- Upper frame plate inside a heavy-lift drone. It holds four arm roots from above and carries the avionics and lid pillars.
- Datum: body centre; x right, y to the tail.
- A shell with a 2 mm wall drops over it. Shell's outside: x ±126 to y ±92, corners (±94, ±124) and (±69, ±134), ends bowed to y ±144. Near its lower edge, a pad 12 wide at x 0 on each end reaches in to y ±141.5.
- Arm roots at 45°: six M4 each, 117, 129 and 141 out, ±6 across. Posts: M4 (±118, ±22).
- M3: dampers (±31, ±31), standoffs (±86, ±32) and (±37; 88, 112).
- M5 pillars (±60; −102, 114). Drain pipe Ø8 (47, −94).
- Cables cross at (±14, ±106), (±20, −110) and x ±50 to 75 within y ±20. Looms 12 thick hang beneath at (±14, ±76), thin leads at (±96, 0), all along y.
- Load: 150 N up at each arm's rotors, 622 out; a floor plate 77 below shares it.
- Dry. 60 a year.

Thrust bends each arm upward, so this plate is squeezed: 150 × (622 − 129) = 74 N·m over 77 mm is 0.96 kN at each root. A 4 mm phenolic sheet, routed flat, takes this on six M4 screws a root at about 10 MPa in the holes, and costs little.

The edge lies 2.6 mm inside the shell's outside, so the shell's wall slides past with 0.6 mm to spare. The two pads have less: the plate ends at y ±141.4, which leaves them 0.1 mm. The shell's own tolerance can use that up, so its thin lower edge may have to be sprung outward by hand as the pads pass.

Cables need openings, but openings weaken a squeezed plate. I keep them near the two centre lines, away from the roots: two of 44 × 20 mm at y ±103 and two of 30 × 48 mm at x ±62. Their 8 mm corners are easy on the cutter and on the laminate.

The looms hang on cable ties. Each tie has a pair of 8 × 4 mm slots, 13 mm apart, to straddle a 12 mm loom. The drain pipe's hole is 8.3 mm, so the pipe drops through freely.

CAD program (CadQuery, mm):

```python
"""Deck plate."""

import math

import cadquery as cq

ARMS = {"front left": 225, "front right": 315, "rear right": 45, "rear left": 135}
CORNERS = [(-1, -1), (1, -1), (1, 1), (-1, 1)]
CLEAR = {3: 3.4, 4: 4.5, 5: 5.5}
PLATE_T = 4
DECK_INSET = 2.6
END_WINDOW, END_WINDOW_Y = (44, 20), 103
SIDE_WINDOW, SIDE_WINDOW_X = (30, 48), 62
TIE_X, TIE_Y, SIDE_TIE_X, TIE_SPAN, TIE_SLOT = 14, 76, 96, 13, (8, 4)
TIE_POINTS = [(sx * TIE_X, sy * TIE_Y) for sx, sy in CORNERS] + [(SIDE_TIE_X, 0), (-SIDE_TIE_X, 0)]
WALL = 2
BODY_SIDE, BODY_CORNER, BODY_CREASE, BODY_NOSE = (126, 92), (94, 124), (69, 134), 144
SIDE_X = BODY_SIDE[0]
SHELL_PLAY = 0.3
DRAIN_AT = (47, -94)
DRAIN_PIPE = (8, 6)
HANDLE_Y = -102
TAIL_PILLAR_Y = 114
HANDLE_BOLT_X = 60
POST, POST_Y = 12, 22
POST_X = SIDE_X - WALL - POST / 2
PIVOT_R = 190
ROOT_BOLTS = [(x, y) for x in (-73, -61, -49) for y in (-6, 6)]
DAMPER_POINTS = [(x, y) for x in (-31, 31) for y in (-31, 31)]
TOP_POINTS = [(x, y) for x in (-86, 86) for y in (-32, 32)]
GNSS_Y = 100
MAST_POINTS = [(x, y) for x in (-37, 37) for y in (-12, 12)]
MAST_FEET = [(x, GNSS_Y + y) for x, y in MAST_POINTS]
SIDES = (1, -1)


def body_outline(grow):
    """The body's plan: flat sides, bevelled corners, a bowed nose and tail."""
    half = [BODY_CREASE, BODY_CORNER, BODY_SIDE]
    right = [(x, -y) for x, y in half] + half[::-1]
    left = [(-x, -y) for x, y in right]
    return (
        cq.Workplane("XY")
        .polyline(right)
        .threePointArc((0, BODY_NOSE), left[0])
        .polyline(left[1:], includeCurrent=True)
        .threePointArc((0, -BODY_NOSE), right[0])
        .close()
        .offset2D(grow, "intersection")
    )


def turned(x, y, angle):
    a = math.radians(angle)
    return (x * math.cos(a) - y * math.sin(a), x * math.sin(a) + y * math.cos(a))


ROOT_POINTS = [turned(PIVOT_R + x, y, a) for a in ARMS.values() for x, y in ROOT_BOLTS]
POST_POINTS = [(s * POST_X, t * POST_Y) for s in SIDES for t in SIDES]
HANDLE_POINTS, TAIL_POINTS = [[(s * HANDLE_BOLT_X, y) for s in SIDES] for y in (HANDLE_Y, TAIL_PILLAR_Y)]
PILLAR_POINTS = HANDLE_POINTS + TAIL_POINTS
DECK_HOLES = {
    CLEAR[3]: DAMPER_POINTS + TOP_POINTS + MAST_FEET,
    CLEAR[4]: ROOT_POINTS + POST_POINTS,
    CLEAR[5]: PILLAR_POINTS,
    DRAIN_PIPE[0] + SHELL_PLAY: [DRAIN_AT],
}

end_window = cq.Sketch().rect(*END_WINDOW).vertices().fillet(8)
side_window = cq.Sketch().rect(*SIDE_WINDOW).vertices().fillet(8)

plate = (
    body_outline(-DECK_INSET)
    .extrude(PLATE_T)
    .pushPoints([(0, s * END_WINDOW_Y) for s in SIDES])
    .placeSketch(end_window)
    .cutBlind(PLATE_T)
    .pushPoints([(s * SIDE_WINDOW_X, 0) for s in SIDES])
    .placeSketch(side_window)
    .cutBlind(PLATE_T)
    .pushPoints([(x + s * TIE_SPAN / 2, y) for x, y in TIE_POINTS for s in SIDES])
    .slot2D(*TIE_SLOT, angle=90)
    .cutBlind(PLATE_T)
)
for d, points in DECK_HOLES.items():
    plate = plate.pushPoints(points).circle(d / 2).cutBlind(PLATE_T)

result = plate
```
